- Closes the nitrogen purge port of a turbomolecular pump. Coater users take it out and screw in their gas line; for all others it stays shut for years.
- The port leads through a 4 mm bore, with no restrictor, to the space under the motor. If it is opened while the pump runs, air rushes in under a rotor at 90,000 rpm, so fingers alone should not undo it.
- Mates with: G1/8 thread, from 2.2 to 10 mm below a flat face; O-ring 10 x 1.5 in a rebate 13.9 mm across and 1.1 deep.
- Pressure: up to 1 bar, inward.
- Room in front of the face: 28 mm.
- Temperature: up to 100 °C during a bake.
- Number needed: 4,000 a year.

This port has nothing to slow the air, so the plug should come out only on purpose. It has a 5 mm hexagon socket and a low head, 5 mm tall, which gives fingers little to turn.

The socket is 4 mm deep and lies wholly in the head. Its pilot drilling ends 1.5 mm below the head, which leaves 6.5 mm of solid metal in the threaded end, so the socket cannot become a leak.

The head is 16 mm across and lands on the face outside the 13.9 mm rebate. That metal stop sets the O-ring's squeeze at about 25%, whatever the fitter's force. Air adds only 0.1 × π × 6.5² = 13 N.

The threaded end is 8 mm long in a port threaded to 10, so the head always seats first.

303 stainless is turned and threaded, and the socket is broached. The steel keeps the socket's corners sharp under a key.

CAD program (build123d, mm):

```python
"""Purge plug."""

from math import radians, tan
from build123d import *

G18_D = 9.728
G18_L = 8
G18_HEAD = 16
PURGE_H = 5
PURGE_AF = 5
PURGE_SOCKET = 4
CUT = Mode.SUBTRACT


def turned(*profiles):
    """A solid of revolution about Z through (radius, z) points."""
    with BuildPart() as p:
        with BuildSketch(Plane.XZ):
            Polygon(*[q for profile in profiles for q in profile], align=None)
        revolve(axis=Axis.Z)
    return p.part.solid()


def drilled(d, depth, tap=0, tap_depth=0):
    """A blind hole down from z = 0, with the drill's point and its thread."""
    thread = [(tap / 2, 0), (tap / 2, -tap_depth), (d / 2, -tap_depth)] if tap else [(d / 2, 0)]
    return turned([(0, 0)], thread, [(d / 2, -depth), (0, -depth - d / 2 * tan(radians(31)))])


def screwed_end(d, length):
    """The threaded end of a plug, down from its head."""
    return [(d / 2, 0), (d / 2, 0.6 - length), (d / 2 - 0.6, -length)]


def head(d, h):
    return [(d / 2 - 0.5, h), (d / 2, h - 0.5), (d / 2, 0)]


with BuildPart() as p:
    add(turned([(0, PURGE_H)], head(G18_HEAD, PURGE_H), screwed_end(G18_D, G18_L), [(0, -G18_L)]))
    with Locations((0, 0, PURGE_H)):
        add(drilled(PURGE_AF, PURGE_SOCKET + 1), mode=CUT)
    with BuildSketch(Plane.XY.offset(PURGE_H)):
        RegularPolygon(PURGE_AF / 2, 6, major_radius=False)
    extrude(amount=-PURGE_SOCKET, mode=CUT)

result = p.part
```
